Design the box at the top of a stabilized camera head. It hangs from a lid and carries the pan drive, with 72 kg in all below the lid.

Datum: centre of the underside. The reducer's flange, 147 mm across, seats from below at 11.5 up; its 115 body passes through, with twelve M5 screws on a 132 circle. The motor's 143 flange clamps from above, 12 mm higher than that seat, and the motor reaches 98 up. The lid's spigot enters the top by 3; its eight M6 screws stand at x ±30 and ±80, y ±76.

A socket panel covers the front (y negative): M4 at x ±47, 28.5 and 97.5 up, with leads at x ±19. The supply plug needs a 20.5 hole in the back at x -64, 72 up. A 76 x 38 x 24 converter goes inside at x 98, and a 5 mm lock pin enters from below at x -45, y 72. Keep within 280 x 180 x 115. Rain gets in. 4 a year.

The drive seat, the lid's rim and the plug faces must all be true to one another, and at four a year no casting pattern pays. So it is milled from a block of 6061: 254 x 164 mm, 105.3 high, with 45 mm corners.

The long walls are 12 mm, so that the M6 lid screws have metal round them; the end walls need only 8. Beside the motor flange a round pocket thins the long walls to 9.5.

The middle of the floor is 23.5 mm high: 11.5 of recess, which hides the reducer's flange, and 12 of seat between reducer and motor. At each end the floor drops to 6 mm. These wells save weight and make room for the converter on one side and cables on the other. Each has a 3.5 mm drain, since water will find its way in.

The lock pin gets a blind 5.5 mm hole, so it opens no path for water. Four small M3 threads flank the panel.

The part in CadQuery (millimetres):

```python
"""Pan housing."""

import math
import cadquery as cq


def both(v):
    return v, -v


def grid(xs, ys):
    return [(x, y) for x in xs for y in ys]


T13 = 12.7
PITCH = {3: 0.5, 6: 1}
CORE = {3: 2.5, 6: 5}
CLEAR = {5: 5.5}
LEAD = 0.5  # lead-in on seats and spigots
SIGNAL_D = 20
LARGE = {"body": 115, "out": 25, "recess": 148, "screw": 5, "bolts": (66, 12)}  # size 32, whose bearing carries the overhang on pan and roll
OUT_PILOT = 2.5
SEAT_T = 12
CAN_FLANGE = (143, 14)
PIN_HOLE = 5.5  # for the plungers that lock the head's axes while it is balanced or carried
ARM_TOP = 601
PAN_LOCK = (-45, 72)
PAN_SEAT = ARM_TOP - OUT_PILOT + LARGE["out"]
PAN_SIZE, PAN_R, PAN_WALL, PAN_SIDE, PAN_RECESS, PAN_FLOOR = (254, 164), 45, 8, 12, 11.5, 6
PAN_INSIDE, PAN_DRAINS = (PAN_SIZE[0] - 2 * PAN_WALL, PAN_SIZE[1] - 2 * PAN_SIDE), grid(both(92), [50])
PAN_BOTTOM = PAN_SEAT - PAN_RECESS
PAN_TOP = PAN_BOTTOM + 115
LID_SPIGOT = 3
PAN_H = PAN_TOP - T13 + LID_SPIGOT - PAN_BOTTOM
LID_BOLTS = grid(both(30) + both(80), both((PAN_SIZE[1] - PAN_SIDE) / 2))
SOCKET_X = both(19)
SOCKET_Z = -30
PLUG_AT = cq.Workplane("XZ", origin=(-64, PAN_SIZE[1] / 2, 72))
PANEL_BOLTS = grid(both(47), (-29, 40))
PANEL_AT = cq.Workplane("XZ", origin=(0, -PAN_SIZE[1] / 2, (PAN_TOP - PAN_BOTTOM) / 2))
SADDLE_SCREWS = grid(both(64), both(40))
PAN_CONVERTER = ((76, 38, 24), (98, 0))


def rounded(width, height, radius, z, depth):
    return (
        cq.Workplane("XY", origin=(0, 0, z))
        .rect(width, height)
        .extrude(depth)
        .edges("|Z")
        .fillet(radius)
    )


def tap_blind(body, spots, size, depth):
    return (
        body.pushPoints(spots)
        .hole(size, depth)
        .pushPoints(spots)
        .hole(CORE[size], depth + 3 * PITCH[size])
    )


band = CAN_FLANGE[0] / 2 + 6.5

inside = rounded(*PAN_INSIDE, PAN_R - PAN_WALL, PAN_RECESS + SEAT_T, PAN_H).union(
    cq.Workplane("XY", origin=(0, 0, PAN_RECESS + SEAT_T))
    .circle(CAN_FLANGE[0] / 2 + 1)
    .extrude(PAN_H)
)

# a well at each end, with round corners
well_r = PAN_R - PAN_WALL - 9
corner_x = PAN_INSIDE[0] / 2 - 9 - well_r
corner_y = PAN_INSIDE[1] / 2 - 9 - well_r
sweep = math.acos((band + 9 - corner_x) / well_r)
start_y = corner_y + well_r * math.sin(sweep)
mid_x = corner_x + well_r * math.cos(sweep / 2)
mid_y = corner_y + well_r * math.sin(sweep / 2)
well = (
    cq.Workplane("XY", origin=(0, 0, PAN_FLOOR))
    .moveTo(band + 9, -start_y)
    .threePointArc((mid_x, -mid_y), (corner_x + well_r, -corner_y))
    .lineTo(corner_x + well_r, corner_y)
    .threePointArc((mid_x, mid_y), (band + 9, start_y))
    .close()
    .offset2D(9)
    .extrude(PAN_H)
)

# What a housing needs for a head drive, with the output toward its recess.
body_r, recess_r = LARGE["body"] / 2, LARGE["recess"] / 2
drive_seat = (
    cq.Workplane("XZ")
    .polyline([
        (0, 0),
        (recess_r, 0),
        (recess_r, PAN_RECESS),
        (body_r + LEAD, PAN_RECESS),
        (body_r, PAN_RECESS + LEAD),
        (body_r, PAN_RECESS + SEAT_T),
        (0, PAN_RECESS + SEAT_T),
    ])
    .close()
    .revolve(360, (0, 0, 0), (0, 1, 0))
)
drive_bolts = (
    cq.Workplane("XY", origin=(0, 0, PAN_RECESS))
    .polarArray(LARGE["bolts"][0], 0, 360, LARGE["bolts"][1])
    .circle(CLEAR[LARGE["screw"]] / 2)
    .extrude(SEAT_T)
)

housing = (
    rounded(*PAN_SIZE, PAN_R, 0, PAN_H)
    .cut(inside)
    .cut(well)
    .cut(well.mirror("YZ"))
    .cut(drive_seat)
    .cut(drive_bolts)
)

housing = tap_blind(housing.copyWorkplane(cq.Workplane("XY", origin=(0, 0, PAN_H))), LID_BOLTS, 6, 18)

housing = housing.copyWorkplane(PANEL_AT).pushPoints(PANEL_BOLTS).hole(4, PAN_SIDE)
housing = tap_blind(housing, SADDLE_SCREWS, 3, 8)
housing = housing.pushPoints(grid(SOCKET_X, [SOCKET_Z + 18])).hole(14, PAN_SIDE + 2)

housing = housing.copyWorkplane(PLUG_AT).circle((SIGNAL_D + 0.5) / 2).cutBlind(PAN_SIDE)

# Where an electrical unit is screwed down.
(unit_length, _, _), (unit_x, unit_y) = PAN_CONVERTER
unit_bolts = [(unit_x, unit_y + y) for y in both(unit_length / 2 - 6)]

housing = (
    housing.copyWorkplane(cq.Workplane("XY"))
    .pushPoints(unit_bolts)
    .circle(4 / 2)
    .cutBlind(PAN_FLOOR)
    .pushPoints(PAN_DRAINS)
    .circle(3.5 / 2)
    .cutBlind(PAN_FLOOR)
    .pushPoints([PAN_LOCK])
    .circle(PIN_HOLE / 2)
    .cutBlind(9)
)

result = housing
```
